In the middle of a robot vacuum's greased wheel gearbox, a compound gear turns at up to 970 rpm on a fixed 2.5 mm steel pin and passes on 0.10 N m when the motor stalls. Two 4.8 mm bosses hold it, with faces at 0 and 10.6 mm along the pin, and the gearbox's ceiling around the upper boss is at 12.6 mm. It is driven by an acetal 14-tooth pinion of module 0.6 (shift +0.3, from 0.8 to 7.0 mm, centres 16.2 mm) and drives an acetal 43-tooth wheel of module 0.7 (shift -0.3, from 7.0 to 11.8 mm, centres 19.95 mm), with ratios of 2.86 and 3.07; production takes 400,000 a year.

Both neighbours are acetal, so this gear is unfilled nylon, which avoids running a plastic on itself. It is moulded in one piece: a 40-tooth wheel 4.2 mm wide, and a 14-tooth pinion above it.

The driven wheel reaches to 11.8 mm, but the upper boss already starts at 10.6 mm. A pinion that stopped below the boss would lose more than 1 mm of the mesh. I run the pinion up to 12.0 mm and recess its end 5.6 mm wide, so that it turns around the boss with 0.4 mm of clearance all round. The wall left under the tooth roots is 1.4 mm, but only about 0.3 mm beside the gate wells, in the pinion's last 0.6 mm.

The stalled drive loads these teeth with 0.10 / 0.0049 = 20 N. Over the full 4.8 mm face that is roughly 18 MPa, and 20 MPa if the 0.4 mm of it beside the gate wells carries nothing.

The bore is 2.7 mm and the end play 0.2 mm at each end. The three gates lie in wells 0.6 mm deep in the pinion's end, so their pips stay below the surface.

CAD program (build123d, mm):

```python
"""Second gear. A compound gear with its wheel toward the lid, which bears the lower boss, and its pinion under the deck, the gearbox's ceiling.
The lower boss's face, 0 in the brief, is at z = 1.8 here."""

import math
from build123d import *

DRAFT, FULL_DRAFT = 0.6, 1  # degrees; this gear's hub and core have the first, and the second is not used here
LEAN, FULL_LEAN = (math.tan(math.radians(angle)) for angle in (DRAFT, FULL_DRAFT))
STANDING = (Align.CENTER, Align.CENTER, Align.MIN)


def polar(radius, angle, centre=(0, 0)):
    return Vector(centre) + Vector(radius, 0).rotate(Axis.Z, angle)


AXLE = Vector(0, 0)
PINION_TEETH, PINION_SHIFT, PRESSURE_ANGLE = 14, 0.3, 20
MODULES, WHEEL_TEETH = (0.5, 0.6, 0.7, 0.8), (38, 40, 43, 38)
BACKLASH = 0.08  # off each gear's tooth, in modules
BOSS_ROOM_D = 5.6
LID_BOSS_TOP = 1.8
DECK_BOSS_END = 12.4
GEAR_BORE, GEAR_HUB_D, GEAR_WEB, END_PLAY = 2.7, 5.2, 1.6, 0.2  # the end play is that at each end
GEAR_RIM = 2.7  # under the teeth, in modules: 1.2 tooth depths
GEAR_FOOT, GEAR_HEAD = LID_BOSS_TOP + END_PLAY, DECK_BOSS_END - END_PLAY
LOWER_LEVEL = 7.5
FACES = (3, 4.2, 4.8, 5.2)  # face width of each stage's wheel
PINION_ENDS = (2.6, 13.8, 2.3)  # the heights at which the compound gears' pinions end
DECK_UNDER = 14.4
LEAD_IN = 0.3
COLLAR = 1.5
COLLAR_TOP = DECK_UNDER - END_PLAY
OUTPUT_HEAD = COLLAR_TOP - COLLAR
GATES, GATE_D, GATE_SINK, GATE_PIP = 3, 0.8, 0.6, 0.5
GATE_RADII, GATE_WELLS = (3.15, 3.3, 3.7, 3.8), (0.9, 1.4, 1.4, 2.2)
GATE_ENDS = ((GEAR_FOOT, -1), (PINION_ENDS[1], 1), (GEAR_FOOT, -1), (OUTPUT_HEAD, 1))  # the gated end of each gear, and the way it faces


def level(z):
    return Plane.XY.offset(z)


def boss(spots, d, foot, tip, mode=Mode.ADD, lean=LEAN):
    """Drafted round bosses or cored holes: d at the height foot, narrowing toward the height tip."""
    wide, narrow = d / 2, d / 2 - abs(tip - foot) * lean
    with Locations([Pos(0, 0, min(foot, tip)) * Pos(spot) for spot in spots]):
        Cone(*((wide, narrow) if tip > foot else (narrow, wide)), abs(tip - foot), align=STANDING, mode=mode)


def bore(spots, d, mouth, floor, lead_in=0):
    """Straight holes from the height mouth to the height floor, with a chamfer at the mouth."""
    way = 0 if floor > mouth else 180
    with Locations([Pos(0, 0, mouth) * Pos(spot) * Rot(X=way) for spot in spots]):
        Cylinder(d / 2, abs(floor - mouth), align=STANDING, mode=Mode.SUBTRACT)
        if lead_in:
            Cone(d / 2 + lead_in, d / 2, lead_in, align=STANDING, mode=Mode.SUBTRACT)


def root_radius(module, teeth, shift):
    return module * (teeth / 2 - 1.25 + shift)


def tip_radius(module, teeth, shift):
    return module * (teeth / 2 + 1 + shift)


def gear_outline(module, teeth, shift):
    """Involute teeth with round roots; the first tooth points along +X."""
    pressure = math.radians(PRESSURE_ANGLE)
    base, tip, root = module * teeth / 2 * math.cos(pressure), tip_radius(module, teeth, shift), root_radius(module, teeth, shift)
    at_base = (math.pi / 2 + 2 * shift * math.tan(pressure) - BACKLASH) / teeth + math.tan(pressure) - pressure
    foot = max(base * 1.001, root + 0.35 * module)
    rolls = [math.acos(base / (foot + (tip - foot) * part**1.5)) for part in (0, 0.25, 0.5, 0.75, 1)]
    flank = [(base / math.cos(roll), math.degrees(at_base - math.tan(roll) + roll)) for roll in rolls]
    pitch = 360 / teeth
    with BuildSketch() as outline:
        with BuildLine():
            for angle in (k * pitch for k in range(teeth)):
                rise = Spline(*(polar(r, angle - half) for r, half in flank))
                fall = Spline(*(polar(r, angle + half) for r, half in flank[::-1]))
                ThreePointArc(rise @ 1, polar(tip, angle), fall @ 0)
                ThreePointArc(fall @ 1, polar(root, angle + pitch / 2), polar(foot, angle + pitch - flank[0][1]))
        make_face()
    return outline.sketch


def wheel_outline(stage):
    return gear_outline(MODULES[stage], WHEEL_TEETH[stage], -PINION_SHIFT)


def pinion_outline(stage):
    return gear_outline(MODULES[stage], PINION_TEETH, PINION_SHIFT)


def rim_bore(stage):
    """The diameter to which a wheel is cored out inside its rim."""
    return 2 * (root_radius(MODULES[stage], WHEEL_TEETH[stage], -PINION_SHIFT) - GEAR_RIM * MODULES[stage])


def gate_spots(stage):
    return [polar(GATE_RADII[stage], k * 360 / GATES) for k in range(GATES)]


def sunk_gates(stage):
    """The wells of a gear's gates, each with the longest pip that is allowed."""
    end, way = GATE_ENDS[stage]
    bore(gate_spots(stage), GATE_WELLS[stage], end, end - way * GATE_SINK)
    with Locations([Pos(0, 0, end - way * (GATE_SINK - GATE_PIP / 2)) * Pos(spot) for spot in gate_spots(stage)]):
        Cylinder(GATE_D / 2, GATE_PIP)


under, top = LOWER_LEVEL - FACES[1], PINION_ENDS[1]
with BuildPart() as gear:
    with BuildSketch(level(under)):
        add(wheel_outline(1))
    extrude(amount=FACES[1])
    boss([AXLE], rim_bore(1), under, LOWER_LEVEL - GEAR_WEB, Mode.SUBTRACT)
    with BuildSketch(level(LOWER_LEVEL)):
        add(pinion_outline(2))
    extrude(amount=top - LOWER_LEVEL)
    sunk_gates(1)
    boss([AXLE], GEAR_HUB_D, LOWER_LEVEL, GEAR_FOOT)
    bore([AXLE], BOSS_ROOM_D, top, GEAR_HEAD)
    bore([AXLE], GEAR_BORE, GEAR_HEAD, GEAR_FOOT, LEAD_IN)

result = gear.part
```
